A robot joint's reducer is driven by this gear, which sits on the motor's shaft and can be exchanged. The datum is the gear's end toward the motor.

- Teeth: 13, module 1.75, 20°, shift +0.3. Three evenly spaced wheels mesh with it from 112 to 132 mm.
- Shaft: 1:10 taper, 30.9 mm across at the datum, ending at 47 mm.
- Key: 8 mm wide, from 4 to 36 mm, its top 17.5 mm from the axis.
- A nut 25 mm across stays on the shaft and reaches to 80.5 mm. An M8 bolt from the far end screws into it and pulls the gear on.
- Room: a 50 mm bore, 162 mm long, bolt head included.
- Torque: 76 N m peak, reversing. Oil-lubricated.
- A fitter must be able to hold the gear while turning the bolt.
- Make 20,000 a year.

At 76 N m the teeth carry 76 / 0.01138 = 6,680 N, or 2,230 N for each wheel. Over 20 mm of width, with a combined form and notch factor near 4.4, the root sees about 280 MPa. That calls for a hard case on a tough core: 16MnCr5, turned, gashed and hobbed, case-hardened, then ground in the taper.

The motor end is a 45 mm sleeve with a 45 mm long tapered seat, then a 27 mm room for the nut. A cone leads down to the 27.3 mm pinion, which has a 9 mm hole for the bolt. Full-depth teeth start at 108 mm, so that the hob's 17 mm run-out ends before the cone. That run-out is drawn for an 80 mm hob, which would cut 0.2 mm into the sleeve's edge at 79 mm. The hob must be 70 mm across at most: it then clears the edge by 1.5 mm, and its run-out shortens to 16 mm.

The keyway is slotted from the motor end and can't run through, so it ends in an 8.5 mm radial hole that frees the tool. Two wrench flats, 36 mm apart, lie a quarter turn from the keyway, where the wall is whole.

CAD program (build123d, mm):

```python
"""Input gear. z runs from the motor end to the tip; the keyway looks along x."""

import math
from build123d import *

LEAD_IN = 0.5
SCREWS = {3: (5.5, 2.5, 0.5, 3.4, 6), 4: (7, 3, 0.7, 4.5, 8), 5: (8.5, 4, 0.8, 5.5, 10), 6: (10, 5, 1, 6.6, 11), 8: (13, 6, 1.25, 9, 15)}
CLEAR = {d: row[3] for d, row in SCREWS.items()}
TAPER_D = 32
TAPER = 0.1
TAPER_FROM_AT = -22
KEY_W, KEY_H, KEY_ROOM = 8, 7, 0.3  # DIN 6885
GEAR_KEY_FLOOR = 10.5
GEAR_AT, SLEEVE_D, SLEEVE_L, CONE_L, CONE_R = -33, 45, 79, 8, 3
GEAR_L = 135
GEAR_FLATS, GEAR_FLAT_L = 36, 11
RUN_OUT_D, RUN_OUT_Z = 8.5, 36  # the keyway ends in this hole
TEETH, MODULE, SHIFT, BACKLASH, TEETH_FROM, HOB_R = 13, 1.75, 0.3, 0.1, 108, 40
PINION_D = MODULE * (TEETH + 2 + 2 * SHIFT)
GEAR_SEAT_L, GEAR_ROOM_D, GEAR_ROOM_L = 45, 27, 81.5


def polar(r, angle):
    return r * math.cos(math.radians(angle)), r * math.sin(math.radians(angle))


def taper_r(station):
    return (TAPER_D - TAPER * (TAPER_FROM_AT - station)) / 2


def profile(points, radii=None):
    """A half section (r, z) to revolve about z; radii maps a point's place in the list to its fillet."""
    with BuildSketch(Plane.XZ) as half:
        with BuildLine():
            Polyline(points, close=True)
        make_face()
        for k, radius in (radii or {}).items():
            fillet(half.vertices().sort_by_distance((*points[k], 0))[0], radius)
    return half.sketch


def level(z, down=False):
    """A work plane square to the axis; holes run down from it, or up if it faces down."""
    return Plane((0, 0, z), x_dir=(1, 0, 0), z_dir=(0, 0, -1 if down else 1))


def key_plane(station, floor):
    return Plane((floor, 0, station), x_dir=(0, 0, 1), z_dir=(1, 0, 0))


def tooth_gap():
    """One gap of the pinion, along x."""
    pitch_r, angle = MODULE * TEETH / 2, math.radians(20)
    base_r, root_r, tip_r = pitch_r * math.cos(angle), PINION_D / 2 - 2.25 * MODULE, PINION_D / 2 + 0.6
    involute = lambda r: math.tan(math.acos(base_r / r)) - math.acos(base_r / r)
    at_pitch = (MODULE * (math.pi / 2 - 2 * SHIFT * math.tan(angle)) + BACKLASH) / (2 * pitch_r)
    flank = [polar(r, math.degrees(at_pitch - involute(pitch_r) + involute(r))) for r in (base_r + (tip_r - base_r) * k / 5 for k in range(6))]
    foot = (root_r, flank[0][1] - 0.05)
    with BuildSketch() as gap:
        with BuildLine():
            for side in (1, -1):
                Spline([(x, side * y) for x, y in flank])
                Line((foot[0], side * foot[1]), (flank[0][0], side * flank[0][1]))
            Line(foot, (foot[0], -foot[1]))
            Line(flank[-1], (flank[-1][0], -flank[-1][1]))
        make_face()
        fillet(gap.vertices().group_by(Axis.X)[0], 0.38 * MODULE)
    return gap.sketch


def gear_outside():
    """(r, z) from the motor end to the tip; (r, z, radius) ends the blend at the cone's foot."""
    r, foot = PINION_D / 2, SLEEVE_L + CONE_L
    slope = math.atan2(SLEEVE_D / 2 - r, CONE_L)
    run = CONE_R * math.tan(slope / 2)
    return [(SLEEVE_D / 2 - LEAD_IN, 0), (SLEEVE_D / 2, LEAD_IN), (SLEEVE_D / 2, SLEEVE_L), (r + run * math.sin(slope), foot - run * math.cos(slope)),
            (r, foot + run, CONE_R), (r, GEAR_L - 1), (r - 1, GEAR_L)]


GEAR_SEAT = [(taper_r(GEAR_AT) + LEAD_IN, 0), (taper_r(GEAR_AT - LEAD_IN), LEAD_IN), (taper_r(GEAR_AT - GEAR_SEAT_L), GEAR_SEAT_L)]
GEAR_KEYWAY_TO, GEAR_KEYWAY_L = GEAR_KEY_FLOOR + KEY_H + KEY_ROOM, RUN_OUT_Z + 1

gap, outside = level(TEETH_FROM) * tooth_gap(), gear_outside()
with BuildPart() as flute:
    extrude(gap, GEAR_L - TEETH_FROM + 1, dir=(0, 0, 1))
    revolve(gap, Axis((PINION_D / 2 - 2.25 * MODULE + HOB_R, 0, TEETH_FROM), (0, -1, 0)), 27)  # the hob's run-out
with BuildPart() as gear:
    revolve(profile([*outside[:3], (PINION_D / 2, SLEEVE_L + CONE_L), *outside[5:], (CLEAR[8] / 2, GEAR_L), (CLEAR[8] / 2, GEAR_ROOM_L),
                     (GEAR_ROOM_D / 2, GEAR_ROOM_L), (GEAR_ROOM_D / 2, GEAR_SEAT_L + 1), *GEAR_SEAT[::-1]], {3: CONE_R}), Axis.Z)
    with BuildSketch():
        with PolarLocations(GEAR_FLATS / 2, 2, 90):
            Rectangle(SLEEVE_D, SLEEVE_D, align=(Align.MIN, Align.CENTER))
    extrude(amount=GEAR_FLAT_L, mode=Mode.SUBTRACT)
    with BuildSketch():
        Rectangle(GEAR_KEYWAY_TO, KEY_W, align=(Align.MIN, Align.CENTER))
    extrude(amount=GEAR_KEYWAY_L, mode=Mode.SUBTRACT)
    with BuildSketch(key_plane(RUN_OUT_Z, 0)):
        Circle(RUN_OUT_D / 2)
    extrude(amount=SLEEVE_D, mode=Mode.SUBTRACT)
    with PolarLocations(0, TEETH, 180 / TEETH):
        add(flute.part, mode=Mode.SUBTRACT)

result = gear.part
```
